Two of these plates form the frame of a rubber track unit, one on each side of its rollers. One design must serve all four places on the vehicle.

Datum: drive axle; x to the rear, y up, in mm.
- A bearing housing with a 63 mm spigot sits at 0, 0, held by three M5 screws on an 80 mm circle, one at the top.
- Roller axles, M8 bolts, at y -85: x -183, -68 and 68. The rear one moves from 165 to 191 to tension the belt.
- A tensioner block is held by M5 screws at x 129, y -75 and -95. A spanner must reach its screw and nut from outside, at x 99 to 119, y -85.
- A fixed 20 mm pin limits pitching to ±10 degrees. It lies 70 mm from the axle, 20 degrees below level: in front on left-hand units, behind on right-hand ones.
- The belt's inside runs 73 mm round the axle and 48 mm round the end rollers.

The pin may push with 3.9 kN. Snow packs in between the plates. 800 a year.

Everything lies in one plane, so it is a flat laser-cut plate. I use 5 mm 6061-T6. The pin's 3.9 kN on 20 x 5 mm gives 39 MPa, against a yield of about 275.

The outline is a triangle with radii of 50 mm round the axle and 24 mm round the end rollers. With the belt tensioned, it stays more than 20 mm inside it.

Two arc slots, 21.2 mm wide, lie in front of and behind the axle. Each unit uses one of them, so left and right share a plate. Their ends allow for the pin's play and stop it at 10 degrees.

The rear axle gets a slot 8.4 mm wide with 26 mm of travel. A 34 x 46 mm window at x 103 lets the spanner in; a like one is cut in front. A 92 x 44 mm opening under the axle lets packed snow out. The central hole is 63.2 mm, so the housing's spigot locates there and the screws only clamp.

CAD program (CadQuery, mm):

```python
"""Track plate."""

import math
import cadquery as cq

SIDES = (1, -1)  # rear and front window, upper and lower tensioner screw
CLEAR = {3: 3.2, 4: 4.5, 5: 5.5, 6: 6.6, 8: 9, 16: 17}
AXLE_Z = 165
TRACK_T = 7
TRACK_TREAD = 25
IDLER_D = 96
IDLER_Y = 183
ROAD_Y = 68
IDLERS = {"front idler": -IDLER_Y, "front road wheel": -ROAD_Y, "rear road wheel": ROAD_Y, "rear idler": IDLER_Y}  # one roller serves as all four
IDLER_DROP = AXLE_Z - IDLER_D / 2 - TRACK_T - TRACK_TREAD
BOGIE_T = 5
BOGIE_TOP_R = 50
BOGIE_END_R = 24
TENSION_TRAVEL = (-18, 8)  # right forward, the rear roller leaves the belt 35 of slack: the drive lugs on the belt's inside need 31 to cross the roller's rim
WINDOW_AT, WINDOW = (103, -78), (34, 46, 4)  # a spanner reaches the tension screw and its nut through it
SNOW_WINDOW_Y, SNOW_WINDOW = -76, (92, 44, 12)
ROCK = 10
ROCK_R = 70
ROCK_DIP = 20
ROCK_PIN_D = 20
ROCK_PLAY = 0.6
CUP_D = 63
CUP_PCD = 80
TENSION_LUG_Y = 129
TENSION_LUG_PITCH = 20


def polar(r, angle, centre=(0, 0)):
    return centre[0] + r * math.cos(math.radians(angle)), centre[1] + r * math.sin(math.radians(angle))


def circle_of(pcd, count, start=0, centre=(0, 0)):
    return [polar(pcd / 2, start + 360 * k / count, centre) for k in range(count)]


def wrap(circles):
    """The outline of a band drawn anticlockwise round (x, y, r) circles."""
    pairs = list(zip(circles, circles[1:] + circles[:1]))
    normals = [math.degrees(math.atan2(b[1] - a[1], b[0] - a[0]) - math.acos((a[2] - b[2]) / math.dist(a[:2], b[:2]))) for a, b in pairs]
    outline = cq.Workplane("XY").moveTo(*polar(circles[0][2], normals[-1], circles[0]))
    for (a, b), before, after in zip(pairs, normals[-1:] + normals, normals):
        outline = outline.threePointArc(polar(a[2], before + (after - before) % 360 / 2, a), polar(a[2], after, a))
        outline = outline.lineTo(*polar(b[2], after, b))
    return outline.close()


def track_wheels(top, end):
    return [(0, 0, top), (-IDLER_Y, -IDLER_DROP, end), (IDLER_Y, -IDLER_DROP, end)]


def window(points, width, height, radius):
    return cq.Workplane("XY").pushPoints(points).rect(width, height).extrude(BOGIE_T).edges("|Z").fillet(radius)


def arc_slot(r, middle, sweep, width):
    """A round-ended slot along an arc about the axle, sweep degrees to each side of middle."""
    first, last, w = middle - sweep, middle + sweep, width / 2
    return (
        cq.Workplane("XY")
        .moveTo(*polar(r + w, first))
        .threePointArc(polar(r + w, middle), polar(r + w, last))
        .threePointArc(polar(w, last + 90, polar(r, last)), polar(r - w, last))
        .threePointArc(polar(r - w, middle), polar(r - w, first))
        .threePointArc(polar(w, first - 90, polar(r, first)), polar(r + w, first))
        .close()
        .extrude(BOGIE_T)
    )


CUP_SCREWS = circle_of(CUP_PCD, 3, 90)
LUG_SCREWS = [(TENSION_LUG_Y, s * TENSION_LUG_PITCH / 2 - IDLER_DROP) for s in SIDES]

sweep_angle = ROCK - math.degrees(ROCK_PLAY / ROCK_R)
plate = (
    wrap(track_wheels(BOGIE_TOP_R, BOGIE_END_R))
    .extrude(BOGIE_T)
    .pushPoints([(0, 0)])
    .circle(CUP_D / 2 + 0.1)
    .cutBlind(BOGIE_T)
    .pushPoints(CUP_SCREWS + LUG_SCREWS)
    .circle(CLEAR[5] / 2)
    .cutBlind(BOGIE_T)
    .pushPoints([(y, -IDLER_DROP) for y in IDLERS.values() if y != IDLER_Y])
    .circle(8.4 / 2)
    .cutBlind(BOGIE_T)
    .pushPoints([(IDLER_Y + sum(TENSION_TRAVEL) / 2, -IDLER_DROP)])
    .slot2D(TENSION_TRAVEL[1] - TENSION_TRAVEL[0] + 8.4, 8.4)
    .cutBlind(BOGIE_T)
)
plate = plate.cut(window([(s * WINDOW_AT[0], WINDOW_AT[1]) for s in SIDES], *WINDOW))
plate = plate.cut(window([(0, SNOW_WINDOW_Y)], *SNOW_WINDOW))  # lets out the snow that the sprocket throws off
for middle in (-ROCK_DIP, 180 + ROCK_DIP):  # the stop pin lies before the axle on the left, behind it on the right
    plate = plate.cut(arc_slot(ROCK_R, middle, sweep_angle, ROCK_PIN_D + 2 * ROCK_PLAY))

result = plate
```
